We need the driven pulley for a robot's forearm roll, 300 a year. It sits on the hollow input shaft of a gear.

Datum: the shaft's rear end face. The shaft is 32 mm outside and 19 mm inside there, with six M3 threads, 4.5 mm deep, on a 25.5 mm circle. A sleeve of 18 mm passes through it and turns separately.

The belt is HTD 3M, 6 mm wide, centred 3.8 mm behind the datum. It comes from a 22-tooth motor pulley, flanged on its rear side only, and the speed must drop by 22:40. The belt is put on from behind, after the gear is in place.

The gear's housing begins 7 mm ahead of the datum, and a fixed plate stands 12.2 mm behind it. Peak torque is 2.0 N m, at up to 2,670 rpm. The bay is dry and closed.

The ratio asks for 40 teeth, which makes the pulley 37.4 mm across. There is room inside the teeth for the screws: holes of 3.2 mm leave 1.6 mm to the 19 mm bore and about 3 mm to the tooth roots.

It is turned from 6061-T6, which is light on a shaft that starts and stops all day. Belt pull is only 2.0 / 0.0191 = 105 N. The grooves are drilled, then opened and rounded to the HTD form.

A collar, 3 mm deep and 32 mm in bore, centres the pulley on the shaft's outside. The same collar forms a plain rim, 3 mm larger than the teeth, on the gear's side. The rear stays open for the belt, and the motor pulley's flange guides its other edge.

The toothed face is 7.7 mm long. Screw heads of 3 mm behind it end 11 mm from the datum, 1.2 mm short of the plate.

CAD program (CadQuery, mm):

```python
"""J4 pulley."""

import math
import cadquery as cq

GEAR_4 = {"bore": 19, "in_d": 32, "in_pcd": 25.5}
INPUT_BOLTS = 6
BELT_4 = {"pitch": 3, "gear": 40}  # HTD; gear: teeth of the pulley
HTD = {3: {"land": 0.38, "groove": 1.9, "sunk": 0.33, "tip": 0.3}}  # tip: the radius on each corner of a pulley's tooth


def pulley_d(belt, teeth):
    return round(teeth * belt["pitch"] / math.pi - 2 * HTD[belt["pitch"]]["land"], 2)


def pulley_teeth(belt, teeth):
    """The HTD form: round grooves, and a radius on both corners of every tooth."""
    form, r = HTD[belt["pitch"]], pulley_d(belt, teeth) / 2
    return (
        cq.Sketch()
        .circle(r)
        .parray(r - form["sunk"], 0, 360, teeth)
        .circle(form["groove"] / 2, mode="s")
        .reset()
        .vertices()
        .fillet(form["tip"])
    )


HOLLOW_4 = (GEAR_4, BELT_4, 8, 7.7)
PULLEY_RIM = 3  # on the diameter, on the gear's side of the teeth: guides the belt


def hollow_pulley(gear, belt, length, toothed):
    """z = 0 on the end of the gear's hollow input shaft, which its collar centres on."""
    form = HTD[belt["pitch"]]
    toothed_d = pulley_d(belt, belt["gear"])
    r, bore_r, in_r = (toothed_d + PULLEY_RIM) / 2, gear["bore"] / 2, gear["in_d"] / 2

    blank = (
        cq.Workplane("XZ")
        .polyline([
            (r, -length), (r, 3 - 0.3), (r - 0.3, 3),
            (in_r + 0.4, 3), (in_r, 3 - 0.4), (in_r, 0),
            (bore_r, 0), (bore_r, -length + 0.3), (bore_r + 0.3, -length),
        ])
        .close()
        .revolve(360, (0, 0), (0, 1))
    )

    # the space around the teeth
    teeth = (
        cq.Workplane("XY", origin=(0, 0, -length))
        .placeSketch(pulley_teeth(belt, belt["gear"]))
        .extrude(toothed)
    )
    around = (
        cq.Workplane("XY", origin=(0, 0, -length))
        .circle(toothed_d)
        .extrude(toothed)
        .cut(teeth)
    )

    # the grooves end in the drill's point
    point = cq.Solid.makeCone(form["groove"] / 2, 0, 0.3 * form["groove"])
    points = (
        cq.Workplane("XY", origin=(0, 0, toothed - length))
        .polarArray(toothed_d / 2 - form["sunk"], 0, 360, belt["gear"])
        .eachpoint(lambda loc: point.moved(loc), useLocalCoordinates=True)
    )

    # screw holes
    screw_holes = (
        cq.Workplane("XY", origin=(0, 0, -length - 0.2))
        .polarArray(gear["in_pcd"] / 2, 0, 360, INPUT_BOLTS)
        .circle(3.2 / 2)
        .extrude(length + 0.5)
    )

    return blank.cut(around).cut(points).cut(screw_holes)


result = hollow_pulley(*HOLLOW_4)
```
